- A fixing point for the screws that hold a flat back panel on a charging dock's plastic case.
- Datum: the panel's inner face, on the screw's axis.
- Screw: tapping, 2.9 × 16, through the 3 mm panel.
- In four places it is fixed to the case's wall, ABS. The wall is 4 mm from the axis at the datum and leans toward it by 3 degrees with depth. Two of the four lie in the case's round upper corners, where the wall is hollow, with a radius of 77 mm, and 4.2 mm from the axis.
- In two places it is fixed to a flat ABS floor, parallel to the axis and 4 mm from it.
- One part should serve all six places.
- Load: charging pins push the panel off the case with about 20 N, shared by the six.
- Flame-retardant, as mains parts are near.
- 1,800 a year.

One block can suit both seats if its two sides differ. The side toward the leaning wall is cut at 3 degrees, and the opposite side is straight for the floor. Both start 4 mm from the screw's axis, so the block is 8 mm wide at the panel, and it is simply turned round for the floor. In the two round corners its leaning side all but touches the wall at its edges and stands 0.2 mm off in the middle, so it is set there in thickened ABS cement, which fills the gap.

It is 14 mm long. The screw reaches 13 mm past the panel, so its point stays inside. A 2.3 mm pilot hole runs right through. At the far end the leaning side has come in by 0.7 mm, which still leaves about 2 mm of plastic beside the hole.

The shared load is only a few newtons a screw, so a thickness of 10 mm is ample, and gives a cemented face of 10 × 14.

With a constant section, the blocks are milled from 10 mm flame-retardant ABS sheet and drilled edgewise. That needs no mould, and the material cements to the case. The sheet must not be laser-cut: ABS this thick melts and chars, and its fumes are poisonous.

The part in build123d (millimetres):

```python
"""Dock boss."""

import math
from build123d import *

def tan(degrees):
    return math.tan(math.radians(degrees))


WALL = 3  # of the plastic covers
DRAFT = 3  # degrees, of the dock case's wall
PILOT = 2.3
DOCK_SCREW_EDGE = 7
BOSS_L, BOSS_T = 14, 10

half = DOCK_SCREW_EDGE - WALL
with BuildPart() as part:
    with BuildSketch():
        Polygon((-half, 0), (half, 0), (half - BOSS_L * tan(DRAFT), BOSS_L), (-half, BOSS_L), align=None)
    extrude(amount=BOSS_T / 2, both=True)
    Cylinder(PILOT / 2, 2 * BOSS_L, rotation=(90, 0, 0), mode=Mode.SUBTRACT)

result = part.part
```
